- Holds a landing leg under a drone's bottom plate; 240 a year.
- Datum: the point where the leg's axis meets the plate's underside; x outward, z up.
- Strut: 16 x 14 mm carbon tube, leaning outward 16 degrees. Its top end lies 5 mm down the axis. A 3.2 mm hole crosses it 12 mm down, in the plane of the lean.
- Plate: M3 screws at x = -10.5 and 7.5, y = ±15, into nuts above the plate.
- A camera hangs inboard; stay outside x = -26.
- Landing: 88 N up and 26 N outward at the foot, 240 mm down the axis.
- The operator must be able to change a broken strut with hand tools.

The landing tips the flange about its outer edge, at x = 13.5, with 88 N x 53 mm + 26 N x 231 mm = 10.7 N m. The inner screws lie 24 mm from that edge, so each pulls about 220 N. Hence a 5 mm flange, 30 x 38 mm, with two gussets beside the inner screws and ribs fore and aft.

The sleeve is 22 mm across and 36 mm long, with a wall of 2.9 mm round the strut. Its lower end is slit and pinched by an M3 screw, which takes up the play; a cross bolt through the strut's hole stops it turning or dropping out. Both undo with a key.

PA12 powder printing gives the leaning bore, the ribs and the nut traps in one piece without a mould. The flange ends at x = -16.5, well clear of the camera.

The model, in CadQuery:

```python
"""Leg socket."""

import math

import cadquery as cq

M3_CLOSE = 3.2
M3_CLEAR = 3.4
M3_HEAD_ROOM = 6.2
M3_WASHER_ROOM = 7.4
M3_NUT_AF = 5.5
NUT_PLAY = 0.2
LEAD_IN = 0.5
CLAMP_PLAY = 0.2                    # a tube in its clamp, before the screws are drawn up
CLAMP_GAP = 1.6                     # the slit of a clamp, likewise
PINCH_AT, PINCH_OFF = 5, 3          # the screw, from the mouth and from the tube
PINCH_R, PINCH_SLIT_L = 4.5, 18     # its lug and its slit
PINCH_W, TRAP_DEPTH = 14, 2.5       # between washer and nut
ROW_AT = 89
LEG_X, LEG_LEAN = 81.5, 16
STRUT_D = 16
STRUT_SEAT = 5
LEG_FLANGE, LEG_FLANGE_T, LEG_FLANGE_R = (30, 38), 5, 4
LEG_SCREWS = (18, 30)               # the outer two lie ROW_AT outward of the drone's middle
LEG_FLANGE_X = ROW_AT - LEG_SCREWS[0] / 2 - LEG_X
LEG_SOCKET_D, LEG_SOCKET_L, LEG_RIB_W, LEG_RIB_H = 22, 36, 2.4, 22
LEG_GUSSET_Y, LEG_GUSSET_H = 9.6, 16   # beside the inner screws
CROSS_AT, CROSS_W = 12, 20          # the cross bolt that keeps the strut from turning


def bolt_room(width, hole_d, head_d):
    """Room for a bolt along z through so much plastic: a seat for its head at +z, and a trap for its nut at -z."""
    head = cq.Workplane("XY", origin=(0, 0, width / 2)).circle(head_d / 2).extrude(PINCH_W)
    nut_r = (M3_NUT_AF + NUT_PLAY) / 2 / math.cos(math.radians(30))
    corners = [math.radians(a) for a in range(30, 390, 60)]
    nut = (
        cq.Workplane("XY", origin=(0, 0, -width / 2))
        .polyline([(nut_r * math.cos(a), nut_r * math.sin(a)) for a in corners])
        .close()
        .extrude(-PINCH_W)
    )
    return cq.Workplane("XY").cylinder(width, hole_d / 2).union(head).union(nut)


def pinch_place(tube_d):
    """The screw of a pinch clamp whose mouth lies at z = 0 and opens toward +z, with its lug toward +x."""
    return cq.Location((tube_d / 2 + PINCH_OFF, 0, -PINCH_AT), (1, 0, 0), -90)


def pinch_lug(tube_d):
    reach = tube_d / 2 + PINCH_OFF
    return (
        cq.Workplane(cq.Plane(pinch_place(tube_d)))
        .workplane(offset=PINCH_W / 2)
        .moveTo(0, -PINCH_R)
        .threePointArc((PINCH_R, 0), (0, PINCH_R))
        .lineTo(-reach, PINCH_R)
        .lineTo(-reach, -PINCH_R)
        .close()
        .extrude(-PINCH_W - TRAP_DEPTH)
    )


def tube_seat(tube_d, depth):
    """A parallel bore with a lead-in at z = 0."""
    r = (tube_d + CLAMP_PLAY) / 2
    return (
        cq.Workplane("XZ")
        .polyline([(0, -depth), (r, -depth), (r, -LEAD_IN), (r + LEAD_IN, 0), (0, 0)])
        .close()
        .revolve(360, (0, 0), (0, 1))
    )


def clamp_room(tube_d, depth):
    """A pinch clamp's bore, its slit, and the room for its screw."""
    screw = bolt_room(PINCH_W, M3_CLEAR, M3_WASHER_ROOM)
    slit = (
        cq.Workplane("YZ")
        .slot2D(2 * PINCH_SLIT_L, CLAMP_GAP, 90)
        .extrude(tube_d / 2 + PINCH_OFF + PINCH_R + 1)
    )
    return tube_seat(tube_d, depth).union(slit).union(screw.val().moved(pinch_place(tube_d)))


LEG_AXIS = cq.Location((0, 0, 0), (0, 1, 0), -LEG_LEAN)
LEG_MOUTH = LEG_AXIS * cq.Location((0, 0, -LEG_SOCKET_L), (0, 1, 0), 180)   # the lug lies on the inner side
LEG_CROSS = LEG_AXIS * cq.Location((0, 0, -CROSS_AT), (0, 1, 0), -90)

lug = pinch_lug(STRUT_D)
seat = clamp_room(STRUT_D, LEG_SOCKET_L - STRUT_SEAT)
cross = bolt_room(CROSS_W, M3_CLOSE, M3_HEAD_ROOM)

socket = cq.Workplane(cq.Plane(LEG_AXIS)).circle(LEG_SOCKET_D / 2).extrude(-LEG_SOCKET_L)

# Ribs fore and aft, and gussets on the inner side
ribs = (
    cq.Workplane("YZ")
    .polyline([
        (-LEG_FLANGE[1] / 2, 0),
        (-STRUT_D / 2, -LEG_RIB_H),
        (STRUT_D / 2, -LEG_RIB_H),
        (LEG_FLANGE[1] / 2, 0),
    ])
    .close()
    .extrude(LEG_RIB_W / 2, both=True)
)
socket = socket.union(ribs)
edge = LEG_FLANGE_X - LEG_FLANGE[0] / 2
for side in (1, -1):
    gusset = (
        cq.Workplane("XZ")
        .workplane(offset=side * LEG_GUSSET_Y)
        .polyline([(edge, -LEG_FLANGE_T), (0, -LEG_GUSSET_H), (0, -LEG_FLANGE_T)])
        .close()
        .extrude(LEG_RIB_W / 2, both=True)
    )
    socket = socket.union(gusset)
flange = (
    cq.Workplane("XY", origin=(LEG_FLANGE_X, 0, -LEG_FLANGE_T))
    .box(*LEG_FLANGE, LEG_FLANGE_T, centered=(True, True, False))
    .edges("|Z")
    .fillet(LEG_FLANGE_R)
)
above = cq.Workplane("XY").box(100, 100, 50, centered=(True, True, False))
socket = socket.union(flange).cut(above)

# Cross bolt and pinch clamp
boss = cq.Workplane(cq.Plane(LEG_CROSS)).circle(PINCH_R).extrude(-(CROSS_W / 2 + TRAP_DEPTH))
bore = cq.Workplane(cq.Plane(LEG_MOUTH)).circle(STRUT_D / 2 - 2).extrude(2 * LEG_SOCKET_L, both=True)
screws = (
    cq.Workplane("XY", origin=(LEG_FLANGE_X, 0, 0))
    .rarray(*LEG_SCREWS, 2, 2)
    .circle(M3_CLEAR / 2)
    .extrude(-LEG_FLANGE_T)
)
socket = (
    socket.union(boss)
    .cut(cross.val().moved(LEG_CROSS))
    .union(lug.val().moved(LEG_MOUTH))
    .cut(seat.val().moved(LEG_MOUTH))
    .cut(bore)
    .cut(screws)
)

result = socket
```
